- Six of these guide the long sliding bar of a tap changer, up and down and front to back.
- Datum: the end face of a fixed sleeve, 18 mm outside, that the part is clamped against.
- An M6 screw comes through the sleeve on its axis; a lock nut, 10 across flats, closes the stack from behind.
- Sliding bar: laminate, 10 ± 0.1 thick, its front face 0.2 behind the datum. At four places it has a lengthwise slot 10.2 high around the axis. At the two outer places it has only an edge, 5.1 below the axis.
- Motion: 73.5 mm each way, by hand, a few times a year. The bar must stay free with the nut tight.
- Load: about 4.5 kg of moving parts (estimate) on the four slots. Contact drag also twists the bar: 157 N × 36 mm / 240 mm between guides = 24 N backwards.
- Under oil at 110 °C, with no other lubricant.
- 1,800 a year.

The nut must be tight while the bar stays free, so the clamp has to close on metal and not on the sliding bar. This is a flanged bush turned from brass C360, which slides well on laminate in oil.

- **Body, 10 mm in diameter.** It has 0.2 mm of play in the 10.2 mm slot, and lies 0.1 mm above the edge at the outer places.
- **Body length, 10.8 mm.** The bar ends 10.2 mm behind the sleeve's face, so 0.6 mm stays free in front of the flange. With the sheet at its thickest, 0.5 mm remains.
- **Flange, 18 × 1.5 mm.** It overlaps the slot by 3.9 mm above and below and takes the 24 N that pushes the bar backwards. It also gives the nut a full seat.
- **Bore, 6.2 mm.** It is close on the M6 screw, so the bush sits nearly central, and leaves a wall of 1.9 mm.

The model, in build123d:

```python
"""Guide bush."""

from build123d import *

GUIDE_D = 10
GUIDE_L = 10.8
GUIDE_FLANGE = 1.5
GUIDE_BORE = 6.2
SPACER_D = 18
GUIDE_OUTSIDE = [(GUIDE_D, 0), (GUIDE_D, GUIDE_L), (SPACER_D, GUIDE_L), (SPACER_D, GUIDE_L + GUIDE_FLANGE)]
outline = [(GUIDE_BORE, 0), *GUIDE_OUTSIDE, (GUIDE_BORE, GUIDE_L + GUIDE_FLANGE)]

with BuildPart() as body:
    with BuildSketch(Plane.XZ):
        Polygon(*[(d / 2, z) for d, z in outline], align=None)
    revolve(axis=Axis.Z)

result = body.part
```
